Design the floor that carries a water bath inside a laboratory tester's welded aluminium frame. The lower rails are 18 mm high and leave a clear rectangle of 532 by 596 mm; their undersides are 15 mm above the bench, and the floor must not hang below them. The bath is 525 by 573 mm, flat underneath, and stands centrally. Its underside belongs 3 mm above the rails' undersides. Water and filled glass weigh 450 N, spread over the bath's area, and do not move. Water will be spilt now and then and will creep under the bath, so it must not collect there. One per tester, 120 a year.

This is a flat panel under a spread load. It fills the rail opening, 532 × 596 mm, and is welded in level with the rails' undersides. The bath's height then fixes the thickness at 3 mm.

I check that against the load: 450 N over 0.317 m² is 1.4 kPa. By plate theory the middle sinks about 1 mm if the welds hold the edges from turning, and about 3 mm if they do not. There are 15 mm to the bench, so both are acceptable.

5052-H32 welds to the aluminium rails and resists water. The sheet is laser-cut and needs no bends, since the rails stiffen its edges. Four 12 mm holes at ±200 and ±230 mm let spilt water run out near the bath's corners. They do not drain the middle, which under load lies about 1 to 3 mm lower than they do, and water would collect there. A fifth 12 mm hole, at the centre, lets it out. The floor is powder coated with the frame.

The model, in FreeCAD:

```python
"""Frame floor."""

import FreeCAD as App
import Part
from FreeCAD import Vector

SIDES = (1, -1)
BAR, FRAME_X, FRAME_Y = 18, 284, 316
FLOOR_T = 3
SIDE_RAIL_L, CROSS_RAIL_L = 2 * (FRAME_Y - BAR), 2 * (FRAME_X - BAR)


def holes(shape, points, d, depth):
    """Holes down from points on the top face."""
    drills = [Part.makeCylinder(d / 2, depth, Vector(*p), Vector(0, 0, -1)) for p in points]
    return shape.cut(drills)


floor = Part.makeBox(CROSS_RAIL_L, SIDE_RAIL_L, FLOOR_T, Vector(-CROSS_RAIL_L / 2, -SIDE_RAIL_L / 2, 0))
floor = holes(floor, [(0, 0, FLOOR_T)] + [(s * 200, t * 230, FLOOR_T) for s in SIDES for t in SIDES], 12, FLOOR_T)  # spilt water runs off here; the middle sinks lowest

result = floor
Part.show(result)
```
